- Holds a small encoder over the end of a brake axle. The product has two such joints, so twenty are needed a year.
- Datum: the housing's flat seat, z outward along the axle.
- Housing: a Ø22.4 well, and four M2 inserts on a 26 mm square. Two of them are for this part alone; the other two also hold a hollow cover, 31 mm square, that stands on this part.
- Above the well a Ø17 brake nut turns, up to z = 10.7. A pin in its radial holes must be able to turn it with the encoder fitted.
- Encoder: Ø7.2 body, shoulder at z = 21.5, nose M5 x 0.5 and 3.5 long pointing at the axle, fixed by a nut 7 across and 1.6 thick.
- Its Ø1.5 lead enters the housing 13.2 from the axis.
- Coupling: a soft TPU sleeve, Ø2.5 and 7 long, joins the encoder's Ø1.5 shaft to a stub of the same diameter on the axle's end.
- The encoder must line up with the axle. It carries no arm load. The edge shows and is black.

Only the encoder's light drag acts here, so access and alignment set the shape. It is a stirrup printed in resin: two legs, 2 thick and 9 wide, under a 1.5 mm bridge.

The legs stand 19 apart, which leaves the Ø17 nut 1 mm on each side. The two open sides let a pin reach the nut's holes. The bridge's top is at z = 21.5, where the encoder's shoulder rests, and its nose passes through a Ø5.3 hole.

The foot is a 31 mm square, 2 thick, with trimmed corners, so it looks like the cover's own flange. Four Ø2.4 holes meet the inserts.

Below it a Ø22 ring, 1 deep, enters the Ø22.4 well. The 0.4 mm of play is wanted: the holder centres itself on the coupling before its screws are tightened. A 2.4 mm slot in the foot lets the lead through.

The model, in CadQuery:

```python
"""Hinge holder. Its foot looks like the flange of the hollow cover, a dummy motor, that stands on it."""

import cadquery as cq

LEAD_IN = 0.3
CLEAR = {2: 2.4, 2.5: 2.9, 3: 3.4, 4: 4.5}  # clearance holes, by thread
DUMMY_W = 31
DUMMY_BOLT = 13
ENCODER_THREAD = (5, 0.5)
ENCODER_REACH = 12
HOLDER_FOOT, HOLDER_TOP, HOLDER_PILOT = 2, 1.5, 1
HOLDER_PLAY = 0.4  # lets a holder centre itself on the coupling before it is screwed down
HINGE_SPAN = 19
LEAD_PASS = 2.4
HINGE_LEAD_AT = 13.2
AXLE_END = 9.5
HINGE_WELL_D = 22.4


def corners(x, y):
    return [(sx * x, sy * y) for sx, sy in ((1, 1), (-1, 1), (-1, -1), (1, -1))]


def octagon(width, cut, height):
    return cq.Workplane("XY").box(width, width, height, centered=(True, True, False)).edges("|Z").chamfer(cut)


def spin(profile):
    """Revolves (radius, z) corners about the z axis."""
    return cq.Workplane("XZ").polyline(profile).close().revolve(360, (0, 0, 0), (0, 1, 0))


def holder(foot, bore, pilot, span, rise, bolts):
    """A stirrup that holds an encoder over the end of its axle."""
    stirrup = spin([(span / 2, 0), (span / 2 + 2, 0), (span / 2 + 2, rise), (0, rise), (0, rise - HOLDER_TOP),
                    (span / 2 - 1, rise - HOLDER_TOP), (span / 2, rise - HOLDER_TOP - 1)])
    stirrup = stirrup.intersect(cq.Workplane("XY").box(9, 2 * span, rise, centered=(True, True, False)))
    encoder_hole = (
        cq.Workplane("XY", origin=(0, 0, rise - HOLDER_TOP))
        .circle((ENCODER_THREAD[0] + 0.3) / 2)
        .extrude(HOLDER_TOP)
    )
    r = (pilot - HOLDER_PLAY) / 2
    ring = spin([(r - 1.5, 0), (r - 1.5, -HOLDER_PILOT), (r - LEAD_IN, -HOLDER_PILOT), (r, LEAD_IN - HOLDER_PILOT), (r, 0)])
    foot_holes = (
        cq.Workplane("XY")
        .circle(bore / 2)
        .extrude(HOLDER_FOOT)
        .pushPoints(bolts)
        .circle(CLEAR[2] / 2)
        .extrude(HOLDER_FOOT)
    )
    return stirrup.union(foot).union(ring).cut(foot_holes).cut(encoder_hole)


part = holder(octagon(DUMMY_W, 1.2, HOLDER_FOOT), HINGE_SPAN, HINGE_WELL_D, HINGE_SPAN, AXLE_END + ENCODER_REACH,
              corners(DUMMY_BOLT, DUMMY_BOLT))
lead_pass = (
    cq.Workplane("XY")
    .box(HINGE_LEAD_AT + 1, LEAD_PASS, HOLDER_PILOT + HOLDER_FOOT, centered=(False, True, False))
    .translate((0, 0, -HOLDER_PILOT))
)

result = part.cut(lead_pass)
```
